Three posts hold the fixed plate of a spring-applied brake at its distance from the magnet body. Between the two lie a moving armature and a friction disc.
- Stack between the faces: armature 4.8 mm, disc with linings 5.0 mm, and an air gap of 0.2 mm that must be right to 0.02 mm in every brake.
- Position: radius 28.7 mm, 120° apart.
- An M3 screw passes through each post and clamps plate to body.
- The armature slides along the posts in slots 6.4 mm wide, and they keep it from turning.
- Holding torque is 4.9 N m in all, half of it through the armature.
- 60,000 a year.

The gap is the hard part: armature and disc vary by more than 0.02 together, so no fixed length would do. The post is therefore a plain sleeve with two flat ends, nominally 10.0 long, ground in sets of three to the measured stack.

Sintered steel suits a short tube at this number, and it grinds well.

The outside is 6.2. That leaves 0.1 on each side in the armature's slot, so it slides freely but turns little. Each post takes 2.45 N m / 28.7 mm / 3 = 28 N from it.

A 3.2 bore passes the M3 screw and leaves a 1.5 wall. The 22 mm² end face carries the screw's clamping force.

The model, in OpenSCAD:

```openscad
// Brake spacer.

$fn = 96;

AIR_GAP = 0.2;                  // set to 0.02 by spacers that are ground to suit each armature and disc
ARMATURE_T = 4.8;
CARRIER_T = 2.5;
LINING_T = 1.25;
SPACER_D = 6.2;
SPACER_BORE = 3.2;
SPACER_L = AIR_GAP + ARMATURE_T + CARRIER_T + 2 * LINING_T;
eps = 0.01;

// A ring between two diameters.
module ring(inner, outer, z0, z1) {
    translate([0, 0, z0])
        difference() {
            cylinder(d = outer, h = z1 - z0);
            translate([0, 0, -eps])
                cylinder(d = inner, h = z1 - z0 + 2 * eps);
        }
}

ring(SPACER_BORE, SPACER_D, 0, SPACER_L);
```
